Design the screen over the rear body of a keystone jack; the cable's screen is tied to it. Datum: middle of the jack's front lower edge; D depth, H height, Y off centre, mm.

- Body: 19.1 wide, top at H 17.2, D 10.4 to 32.1. Through its top rise a latch 11.4 wide back to D 19.1 and two lugs 2.9 wide at Y 5.85, D 24.2–30.3.
- Nose: 14.5 wide with its screen, runs forward from the body through the panel's hole.
- Panel: 1.6 thick, hole 14.7 wide, behind the jack's catches at D 8.1.
- Front screen: top leaf 13.6 wide back to D 15.6; ears at D 10.2 with tongues 0.9 wide at Y 8.55, H 13.6.
- Rear barbs: 1.6 wide at Y 4.6, undersides at H 12.4, reaching D 32.5.
- Removable cover: rises from below, walls 19.8 apart inside, window tops at H 10.05, D 21.3.
- Cable: 6.5, in a notch with its floor at H 2.6.

A plug pull of 133 N presses the front against the panel. It fits from above. 1,000,000 a year.

It goes on from above, so it is a pan: a deck with four walls folded down, stamped from 0.2 mm brass C260 and nickel-plated. Flaps on the front and rear walls lap the side walls with 0.05 mm of room and lock on lances, so the corners need no solder.

The deck is pierced for leaf, latch and lugs. Windows in the front wall take the ears' tongues. Two in the rear wall hook under the barbs and hold the back down.

The side walls reach down to H 7.9, where the cover laps them. On each, a round bump 0.4 mm high catches the cover's window; its cone lets the cover be pulled off.

The tail is part of the sheet, so the cable's screen meets no extra joint. It leaves at H 9.5, which gives the cable 6.8 mm above the notch's floor. A long middle prong reaches D 47.3, and two hooked side prongs keep a cable tie from slipping off.

The part in CadQuery (millimetres):

```python
"""Rear shield."""

from math import cos, radians, sin
import cadquery as cq

T, BEND_R, GAP = 0.2, 0.25, 0.05  # shield strip, inside radius, room between lapped walls
MID, CORNER, LAP = T / 2, T + BEND_R, T + GAP
RELIEF = CORNER + 0.1  # a bend ends this far from the wall that crosses it
LANCE_L, LANCE_W, LANCE_RISE, LANCE_SHIFT, WINDOW = 1.4, 1.3, 10, 0.3, 2.2
NOSE_W = 14.5
LATCH_W = 11.4
LATCH_BACK = -19.1
LUG_Y = 5.85
LUG_W = 2.9
LUG_X = (-30.3, -24.2)
SHOULDER = -10.4
REAR = -32.1
DECK = 17.2
TRAY_W = 19.1
GATE_ROOM = 0.1  # between body and shield, for what is left of the body's moulding gate
LEAF_END = -15.6
PAN_Y, PAN_FRONT, PAN_BACK = TRAY_W / 2 + GATE_ROOM + T, SHOULDER + 2 * T, REAR - LAP
FLAP_Z, SKIRT_Z, FLAP_ENDS = 11.1, 7.9, (-15.4, -27.9)
LOCK_XS = (-12.9, -30.3)
LOCK_Z = 13.6
EAR_Y = 8.55
EAR_LANCE_W = 0.9
DIMPLE_X, DIMPLE_Z, DIMPLE_D, DIMPLE_H = -21.3, 9.35, 0.7, 0.4
TAIL_Z, TAIL_W, TAIL_ROOT, TAIL_END, PRONG_W, PRONG_END = 9.5, 5.6, -35.2, -47.3, 1, -42.9
BEND_SLOT = (1, 7)  # slots that ease the rear bend
ROW_X = -22.5
ROW_L = 15.8
BACK_BARB_W = 1.6
BACK_BARB_H = 1.2
BACK_BARB_Y = 4.6
BACK_BARB_Z = 12.4
SIDE = "XZ"  # side outlines are (x, z); its offsets run toward the near side


def across(width, middle=0):
    return middle - width / 2, middle + width / 2


def prism(plane, points, start, end, rounds=()):
    """An outline extruded between two offsets of its plane. rounds: (radius, corner numbers)."""
    outline = cq.Sketch().polygon([*points, points[0]])
    for radius, corners in rounds:
        for n in corners:
            outline.reset().vertices(cq.selectors.NearestToPointSelector(points[n])).fillet(radius)
    return cq.Workplane(plane).workplane(offset=start).placeSketch(outline.reset()).extrude(end - start)


def pad(plane, us, vs, start, end, radius=0):
    """A rectangle us x vs extruded between two offsets of its plane."""
    block = (
        cq.Workplane(plane)
        .workplane(offset=start)
        .center(sum(us) / 2, sum(vs) / 2)
        .rect(us[1] - us[0], vs[1] - vs[0])
        .extrude(end - start)
    )
    if radius:
        block = block.edges(cq.selectors.ParallelDirSelector(block.plane.zDir)).fillet(radius)
    return block


def folded(plane, line, start, end):
    """Sheet with one square bend along its middle line, between two offsets of the line's plane."""
    a, b, c = (cq.Vector(*point) for point in line)
    u, v = (a - b).normalized() * MID, (c - b).normalized() * MID
    outline = [a + v, b + u + v, c + u, c - u, b - u - v, a - v]
    return prism(plane, [(p.x, p.y) for p in outline], start, end, rounds=[(BEND_R, [1]), (CORNER, [4])])


def lance(body, at):
    """A locking tab, cut on three sides and raised until its end meets the edge of a window."""
    angle = radians(LANCE_RISE)
    root, reach, rise = -LANCE_L / 2, LANCE_L * cos(angle), LANCE_L * sin(angle)
    tab = prism(
        cq.Plane(at.origin, at.yDir, at.xDir),
        [(root, -MID), (root + reach, rise - MID), (root + reach, rise + MID), (root, MID)],
        *across(LANCE_W),
    )
    return body.cut(pad(at, across(LANCE_W), across(LANCE_L), -MID, MID)).union(tab)


NEAR = (0, -1, 0)
# Places in the middle of the sheet: z points out, and y toward a lance's free end
PAN_LANCES = [
    cq.Plane((x + way * LANCE_SHIFT, MID - PAN_Y, LOCK_Z), (0, 0, -way), NEAR)
    for x, way in zip(LOCK_XS, (-1, 1))
]

top, flap_y, inner = DECK + MID, PAN_Y + LAP - MID, NOSE_W / 2 + T
front, back, tail = PAN_FRONT - MID, PAN_BACK + MID, TAIL_W / 2

# Near half: deck and side wall
shield = folded(
    "YZ", [(0, top), (MID - PAN_Y, top), (MID - PAN_Y, SKIRT_Z)], PAN_BACK + RELIEF, PAN_FRONT - RELIEF
).cut(pad(SIDE, (PAN_BACK, ROW_X - ROW_L / 2), (SKIRT_Z, FLAP_Z), 0, PAN_Y))

# Front and rear walls; their flaps lap the side wall and lock on its lances
shield = shield.union(
    folded(SIDE, [(front - 1, top), (front, top), (front, FLAP_Z)], inner, PAN_Y - CORNER)
).union(
    folded(SIDE, [(back + 1, top), (back, top), (back, FLAP_Z)], 0, PAN_Y - CORNER)
)
for x, end, lock, at in zip((front, back), FLAP_ENDS, LOCK_XS, PAN_LANCES):
    shield = shield.union(
        folded("XY", [(x, -inner), (x, -flap_y), (end, -flap_y)], FLAP_Z, DECK - RELIEF)
    ).cut(
        pad(SIDE, across(WINDOW, lock), across(WINDOW + 0.2, LOCK_Z), PAN_Y + GAP, PAN_Y + LAP, radius=0.15)
    )
    shield = lance(shield, at)
shield = (
    shield.edges("|X")
    .edges(cq.selectors.NearestToPointSelector((front, -inner, FLAP_Z)))
    .fillet(0.5)
    .cut(pad("YZ", across(EAR_LANCE_W + 0.2, -EAR_Y), across(LANCE_L + 0.1, LOCK_Z),
             PAN_FRONT - T, PAN_FRONT, radius=0.15))
    .cut(pad(SIDE, (PAN_BACK, PAN_BACK + CORNER), (DECK - BEND_R, DECK + T), BEND_SLOT[0], BEND_SLOT[1] + 1))
)

# Dimple that catches the cover
dimple = cq.Solid.makeCone(
    DIMPLE_D / 2 + DIMPLE_H, DIMPLE_D / 2, DIMPLE_H, cq.Vector(DIMPLE_X, -PAN_Y, DIMPLE_Z), cq.Vector(*NEAR)
)
shield = shield.union(dimple).cut(dimple.translate(cq.Vector(0, T, 0)))

# Openings for the top leaf, the latch and a lug
shield = (
    shield
    .cut(pad("XY", (LEAF_END - 0.1, PAN_FRONT), (CORNER - 0.1 - NOSE_W / 2, 0), DECK, DECK + T))
    .cut(pad("XY", (LATCH_BACK - 0.1, PAN_FRONT), (-LATCH_W / 2 - 0.1, 0), DECK, DECK + T))
    .cut(pad("XY", (LUG_X[0] - 0.1, LUG_X[1] + 0.1), across(LUG_W + 0.3, -LUG_Y), DECK, DECK + T, radius=0.15))
)

# Earth tail, bent to the cable by hand: a long prong for its screen, and a hooked one that keeps the tie on
shield = shield.union(
    folded(SIDE, [(back, FLAP_Z + 1), (back, TAIL_Z), (TAIL_ROOT, TAIL_Z)], 0, tail)
).union(
    prism(
        "XY",
        [(back - 1, 0), (back - 1, -tail), (PRONG_END + PRONG_W, -tail), (PRONG_END + PRONG_W, -tail - PRONG_W),
         (PRONG_END, -tail - PRONG_W), (PRONG_END, PRONG_W - tail), (TAIL_ROOT - 0.5, PRONG_W - tail),
         (TAIL_ROOT - 0.5, -PRONG_W), (TAIL_END, -0.7), (TAIL_END, 0)],
        *across(T, TAIL_Z),
        rounds=[(0.35, [2, 3, 4, 6, 7]), (0.6, [5, 8])],
    )
)

# Window that snaps under a rear barb and holds the rear down
shield = shield.cut(
    pad("YZ", across(BACK_BARB_W + 0.5, -BACK_BARB_Y), (BACK_BARB_Z - GAP, BACK_BARB_Z + BACK_BARB_H),
        PAN_BACK, PAN_BACK + T, radius=0.15)
)

result = shield.mirror(SIDE, union=True)
```
